Each arm of a cross-shaped specimen mount ends in a foot that bolts onto a square tube, and this part is that foot. The tube is 57.15 mm wide and high, and runs at 45° to the arm. The arm is a solid 44.45 mm square bar, welded on, with its centre line 33 mm above the tube's top. An M12 bolt 140 mm long passes down through foot and tube, with 2.5 mm washers at both ends and a 14.4 mm stop nut. The joint carries 2.5 kN upward, repeated endlessly. Sixteen are made a year.

I saw the foot from 57.15 mm square S235 bar and set its sides square to the arm, so the arm meets a flat face and needs no mitre. The foot then stands at 45° on the tube, which does no harm to a bolted joint.

Its height is 60 mm. The arm covers the side from 10.8 to 55.2 mm, so there is room for weld above and below, and the weld stays clear of the tube. The height also suits the bolt: 60 + 57.15 mm of steel, two washers and the nut take 136.6 mm, and 3.4 mm of thread stands out beyond the nut's locking ring.

One 13 mm hole runs down the middle. The weld is only 29 mm from the bolt, so it is bent by just 2,500·29 = 72 N·m.

CAD program (CadQuery, mm):

```python
"""Spider end."""

import cadquery as cq

TUBE = 57.15  # square tube of 2 1/4 inch
SPIDER_END_H = 60
SPIDER_END_BORE = 13

result = (
    cq.Workplane("XY")
    .rect(TUBE, TUBE)
    .circle(SPIDER_END_BORE / 2)
    .extrude(SPIDER_END_H)
)
```
